A nut on an upright 20 mm spindle clamps a square aluminium tube, and without support it would flatten the tube. I need the piece that stands inside and stops that.

The tube is 45 mm outside with 2 mm walls, so 41 mm inside, but this varies by 0.3 mm either way. The spindle passes through both walls in 20.2 mm holes. Below the tube a ring face 44 mm across bears on it, and above it a 37 mm washer. The piece is pushed in from the tube's open end, 58 mm away, before the spindle goes through. Allow for 5 kN of clamping.

Rain and wash water get into the tube. Quantity: 150 a year.

The length decides this piece. It must slide into the tightest tube, 40.7 mm inside, yet stop the walls early. At 40.6 mm it enters every tube; the walls draw in by 0.4 mm in a nominal one and by 0.7 mm in the widest. Only 0.1 mm is left in the tightest tube, where a length made to a general ±0.3 mm could jam, so the drawing must ask for 40.6 +0/−0.1 mm, measured after anodising. A sleeve at the short end lets the walls in by 0.1 mm more.

It is a plain ring, bored and parted off 6061-T6 bar, then anodised against the water. The bore is 20.2 mm, the same as the tube's holes, so the spindle passes all three alike. The outside is 32 mm, which lies within both the washer and the ring face, so the wall is backed where it is pressed. Less the 0.5 mm chamfers, each end has about 400 mm² of face, and 5 kN makes 12 MPa.

The model, in build123d:

```python
"""Crush sleeve."""

from functools import cache
from build123d import *

EDGE = 0.5  # lead-in on turned edges
BIG = (20, 42, 12)
ARM = 45
ARM_WALL = 2
CRUSH_D = 32
CRUSH_PLAY = 0.4  # the crush sleeve slides into every tube, whose inside varies by 0.3 each way


def section(*points, edge=EDGE):
    """The half section of a round piece through points (diameter, z), anticlockwise; outer corners are chamfered by edge, or by a third number."""
    corners, shape = [Vector(p[0] / 2, 0, p[1]) for p in points], []
    for before, here, after, point in zip(corners[-1:] + corners, corners, corners[1:] + corners[:1], points):
        a, b = (here - before).normalized(), (after - here).normalized()
        size = point[2] if len(point) > 2 else edge
        shape += [here - a * size, here + b * size] if size and here.X and a.cross(b).Y < -0.9 else [here]
    return Face(Wire.make_polygon(shape))


def ring(bore, outside, length, edge=0.3):
    with BuildPart() as part:
        revolve(section((bore, 0), (outside, 0), (outside, length), (bore, length), edge=edge), Axis.Z)
    return part.part


SPINDLE_HOLE = BIG[0] + 0.2


@cache
def make_crush_sleeve():
    """Inside the arm, round the spindle: it limits how far the nut can draw the tube's walls in."""
    return ring(SPINDLE_HOLE, CRUSH_D, ARM - 2 * ARM_WALL - CRUSH_PLAY, EDGE)


result = make_crush_sleeve()
```
